- Job: a glowing strip along each flank of a toy car, lit from inside. Two a car, 400,000 a year; one part for both sides if possible.
- Datum: body centre, y rearward, z up from the seam between upper and lower shell; the flanks are mirror images.
- Half width of the flank at the seam: 31.5 at y -44, 38.5 at -30, 43 at -12, 44 at 6, 42 at 24, 35.5 at 42.
- The opening is shared by both shells: y -41.1 to 36.1, z ±2.55. Shell wall 2 mm.
- Ribs of the lower shell stand behind the strip at y -36 and 29, 4.1 mm inside the skin, with ledges at z -3.8.
- A lamp board faces outward at x 33.9, y -17.
- It must not be pushed in or pulled out by a child, and it goes in before the upper shell is put on.

The strip has to follow a curved flank and stay put without showing a fixing. I trap it in the seam: it is laid into the lower shell from above, and the upper shell closes over it. A flange 1.2 mm thick and 7.4 mm high lies behind a 5.1 mm opening, so it can't be pulled out, and the two ribs stop it from being pushed in.

A pale PC moulding lets the lamp through and takes knocks. The visible band is 5 mm high with a rounded face that stands 0.6 mm proud of the skin. The section is lofted through twelve stations from y -41 to 36, so the strip keeps the same depth under the skin all along.

Above and below the seam the section is the same. Turned over, the strip therefore fits the other flank, and one mould serves both.

CAD program (build123d, mm):

```python
"""Side lens. A strip that follows the seam; its flange lies behind both shells."""

import math
from bisect import bisect
from build123d import *

WALL = 2
BODY_END = 65
BODY_ROWS = [(-BODY_END, 21, 17.8, 21), (-56, 25.5, 24, 24), (-44, 31.5, 28.3, 25), (-30, 38.5, 31, 25), (-12, 43, 32.5, 25),
             (6, 44, 32.5, 25), (24, 42, 32, 25), (42, 35.5, 28.5, 25), (56, 27.5, 23.5, 24), (BODY_END, 22, 18.5, 21)]  # y, half width, height, depth
STRIP_FROM, STRIP_TO, STRIP_H, STRIP_PROUD, STRIP_FLANGE = -41, 36, 5, 0.6, 1.2
STRIP_BACK = WALL + 0.45 + STRIP_FLANGE


def row_at(rows, y, inset=0.0):
    """Half width, height and depth at y, on smooth curves through the rows and inset under them."""
    rates = [[(v - u) / (b[0] - a[0]) for u, v in zip(a, b)] for a, b in zip(rows, rows[1:])]
    slopes = [rates[0], *([2 * p * q / (p + q) if p * q > 0 else 0 for p, q in zip(a, b)] for a, b in zip(rates, rates[1:])), rates[-1]]
    k = min(max(bisect([r[0] for r in rows], y) - 1, 0), len(rows) - 2)
    h = rows[k + 1][0] - rows[k][0]
    t = (y - rows[k][0]) / h
    return [(1 + 2 * t) * (1 - t) ** 2 * a + t * (1 - t) ** 2 * h * p + t * t * (3 - 2 * t) * b + t * t * (t - 1) * h * q
            - inset * math.hypot(1, 6 * t * (1 - t) * (b - a) / h + (1 - t) * (1 - 3 * t) * p + t * (3 * t - 2) * q)
            for a, b, p, q in zip(rows[k], rows[k + 1], slopes[k], slopes[k + 1])][1:]


def section(y):
    face, wall, back = (row_at(BODY_ROWS, y, inset)[0] for inset in (-STRIP_PROUD, STRIP_BACK - STRIP_FLANGE, STRIP_BACK))
    edge, high = face - STRIP_PROUD - 0.3, STRIP_H / 2
    corners = [(edge, high), (wall, high), (wall, high + 1.2), (back, high + 1.2), (back, -high - 1.2), (wall, -high - 1.2), (wall, -high), (edge, -high)]
    return Wire([*Wire.make_polygon([(x, y, z) for x, z in corners], close=False).edges(), Edge.make_three_point_arc((edge, y, -high), (face, y, 0), (edge, y, high))])
with BuildPart() as lens:
    add(Solid.make_loft([section(STRIP_FROM + (STRIP_TO - STRIP_FROM) * k / 11) for k in range(12)]))

result = lens.part
```
